A fitter tightens a conveyor belt by turning this part, which pushes a bearing housing along its frame. Lengths run from the face in the housing that it pushes on.

- Frame: a Tr26 x 5 right-hand thread with a 21 mm bore, 26 mm long. Its near end is 52 to 367 mm away, depending on the housing's position.
- A 14 mm lock nut runs on the same thread, on the housing's side.
- At least 12 mm of thread must be engaged at 367 mm, where travel must stop.
- Housing: a wall from 21 to 37 mm, with a 29 mm hole.
- Between face and wall sits a 15 mm long collar with a 20 mm bore, centred at 11.5 mm and held by a 6 mm cross pin. It is fitted after this part has passed through the frame's thread.
- Load: 5 kN of thrust; 25 Nm from a spanner at the outer end.
- Outdoors, greased; 3,000 a year.

No part of the screw is thicker than its thread, so it is turned from 26 mm bar, 431 mm long. C45 resists rounding of the spanner flats better than mild steel, and zinc plating protects it.

The tip is 19.9 mm in diameter and 20 mm long. It slips through the frame's 21 mm bore, enters the collar and is cross drilled for the pin.

Full thread runs from 23 to 381 mm. At the 367 mm position that leaves 14 mm beyond the near end of the frame's thread. Behind it, an 8 mm neck lets the threading tool run out, and a plain 26 mm head then stops against the frame.

The outer end is milled to a 21 mm square, 25 mm long, the drive for the spanner.

Buckling is remote: on the 20.5 mm root, π² × 210,000 × 8,670/367² = 133 kN. In the 20 mm neck, 25 Nm gives 16 N/mm² of shear.

The part in build123d (millimetres):

```python
"""Adjusting screw. The tip is at z = 0."""

from math import radians, tan
from build123d import *

THREAD_D, PITCH, FLANK, CREST_PLAY, FLANK_PLAY = 26, 5, 15, 0.25, 0.1
SCREW_L, NECK_D, NECK_L, HEAD_L, SQUARE, SQUARE_L = 431, 20, 8, 39, 21, 25
THREAD_BEVEL = 3  # both ends of the thread are bevelled to below its root
TIP_D, TIP_L, TIP_PLAY = 20, 20, 0.1
COLLAR_AT = 4  # from the tip; the collar stays clear of the shoulder, so the pin alone places it
COLLAR_T = 15
NUT_BEVEL = 30
PIN_D = 6
PIN_ANGLE = 30
EDGE = 1
EDGE_BREAK = 0.25  # on the cut edges of the screw, which is too long to tumble
NUT_BORE = THREAD_D - PITCH
THREAD_END = SCREW_L - HEAD_L - NECK_L
SQUARE_AT, SQUARE_D, SQUARE_LAND = SCREW_L - SQUARE_L, THREAD_D - 2 * EDGE_BREAK, SQUARE - 2 * EDGE_BREAK
SQUARE_DROP = (SQUARE_D - SQUARE_LAND) / 2 * tan(radians(NUT_BEVEL))  # the square's end is bevelled like a nut
PIN_AT = COLLAR_AT + COLLAR_T / 2
UPRIGHT = Rot(90, 0, 0)


def groove_width(r, inside=False):
    """Width of the thread's groove at radius r, in the screw or inside a nut."""
    from_pitch_line = r - (THREAD_D - PITCH / 2) / 2
    return PITCH / 2 + FLANK_PLAY + 2 * tan(radians(FLANK)) * (-from_pitch_line if inside else from_pitch_line)


def groove_turn(root, mouth, flare=0):
    """One turn of the thread's groove, starting on the x axis; beyond mouth it opens at 45 degrees by flare."""
    flank = [(r, groove_width(r, root > mouth) / 2) for r in (root, mouth)]
    if flare:
        flank.append((mouth + flare, flank[-1][1] + flare))
    with BuildPart() as turn:
        with BuildSketch(Plane.XZ):
            Polygon(*[(r, -z) for r, z in flank], *flank[::-1], align=None)
        with BuildLine():
            Helix(PITCH, PITCH, THREAD_D / 2)
        sweep(is_frenet=True)
    return turn.part


tip, crest, neck = (TIP_D - TIP_PLAY) / 2, THREAD_D / 2, NECK_D / 2
groove = groove_turn(NUT_BORE / 2 - CREST_PLAY, crest - EDGE_BREAK, 2 * EDGE_BREAK)
with BuildPart() as screw:
    with BuildSketch(Plane.XZ) as half:
        Polygon((0, 0), (tip, 0), (tip, TIP_L), (crest, TIP_L + THREAD_BEVEL), (crest, THREAD_END - THREAD_BEVEL), (neck, THREAD_END),
                (neck, SCREW_L - HEAD_L), (crest, SCREW_L - HEAD_L), (crest, SQUARE_AT - EDGE_BREAK), (SQUARE_D / 2, SQUARE_AT),
                (SQUARE_D / 2, SCREW_L - SQUARE_DROP), (SQUARE_LAND / 2, SCREW_L), (0, SCREW_L), align=None)
        chamfer([half.vertices().sort_by_distance(p)[0] for p in ((tip, 0, 0), (crest, SCREW_L - HEAD_L, 0))], EDGE)
    revolve(axis=Axis.Z)
    with BuildSketch(Plane.XY.offset(SCREW_L)):
        Circle(THREAD_D)
        Rectangle(SQUARE, SQUARE, mode=Mode.SUBTRACT)
    extrude(amount=-SQUARE_L, mode=Mode.SUBTRACT)
    with Locations(Pos(0, 0, PIN_AT) * Rot(0, 0, PIN_ANGLE) * UPRIGHT):
        Hole(PIN_D / 2)
    with Locations([(0, 0, n * PITCH) for n in range(TIP_L // PITCH - 1, THREAD_END // PITCH + 1)]):
        add(groove, mode=Mode.SUBTRACT)

result = screw.part
```
